- The adjustable part of a levelling foot. Heights are from the floor, at the normal setting.
- Above: a plate tapped M24 x 3, from 65 to 90, with a 1 mm countersink below and open tube over it. A lock nut, 12 high, sits under the plate.
- The foot must draw in 8 and extend 25, always with 24 of thread engaged.
- Below: a disc whose seat, an R13 arc, suits a ball of R12 centred at 26. Its top is at 25. A 16 mm hole leads down to a recess, 30 wide and 8.5 high.
- The disc tilts 4 degrees, and must stay on when the table is lifted.
- Turned by hand with a spanner.
- Load: 19.6 kN down, and 2 kN sideways at the ball.
- Damp workshop floor; 1,200 a year.

Everything on this part is round except the spanner flats, so it is turned from C45 bar and the flats are milled.

The thread runs from 40 to 125. Extended by 30 its top is at 95, still above the plate. Drawn in by 10 its lower end is at 50, and the nut's lower face at 53.

The worst stress comes fully extended. The ball is then 57 below the nut: 2 kN x 57 over 824 mm³ at the thread's core is 138 MPa, plus 19.6 kN over 324 mm², 60.5 MPa. The sum is about 199, against some 300 at yield.

The ball has the thread's own radius, 12. A 12 mm pin under it passes the disc with 2 of room all round, enough for 6 degrees. A standard groove, 11.5 x 1.1, takes a circlip that holds a washer under the disc. The flats, 19 across, lie from 28 to 40, above the disc. Zinc protects it.

The part in CadQuery (millimetres):

```python
"""Spindle."""

import math

import cadquery as cq

THREAD_D = 24
SPINDLE_TOP = 125
FLATS, FLATS_Z, FLATS_H = 19, 28, 12  # for a spanner
BALL_Z = 26
PIN_D, PIN_Z = 12, 1.5  # carries washer and circlip
BREAK, THREAD_CHAMFER = 0.5, 2
CLIP_Z = 3.5
CLIP_SLOT = 1.1
CLIP_GROOVE = 11.5

# The tailstock's centre hole stays in its upper end, inside the leg, and isn't drawn
r = THREAD_D / 2
a = math.acos(PIN_D / 2 / r)  # where the pin meets the ball, below its equator
spindle = (
    cq.Workplane("XZ")
    .moveTo(0, PIN_Z)
    .lineTo(PIN_D / 2 - BREAK, PIN_Z)
    .lineTo(PIN_D / 2, PIN_Z + BREAK)
    .lineTo(PIN_D / 2, CLIP_Z)
    .lineTo(CLIP_GROOVE / 2, CLIP_Z)
    .lineTo(CLIP_GROOVE / 2, CLIP_Z + CLIP_SLOT)
    .lineTo(PIN_D / 2, CLIP_Z + CLIP_SLOT)
    .lineTo(PIN_D / 2, BALL_Z - r * math.sin(a))
    .threePointArc(
        (r * math.cos(a / 2), BALL_Z - r * math.sin(a / 2)),
        (r, BALL_Z),
    )
    .lineTo(r, SPINDLE_TOP - THREAD_CHAMFER)
    .lineTo(r - THREAD_CHAMFER, SPINDLE_TOP)
    .lineTo(0, SPINDLE_TOP)
    .close()
    .revolve(360, (0, 0, 0), (0, 1, 0))
)

flats = (
    cq.Workplane("XY")
    .workplane(offset=FLATS_Z)
    .pushPoints([(0, (FLATS + r) / 2), (0, -(FLATS + r) / 2)])
    .rect(2 * THREAD_D, r)
    .extrude(FLATS_H)
)

result = spindle.cut(flats)
```
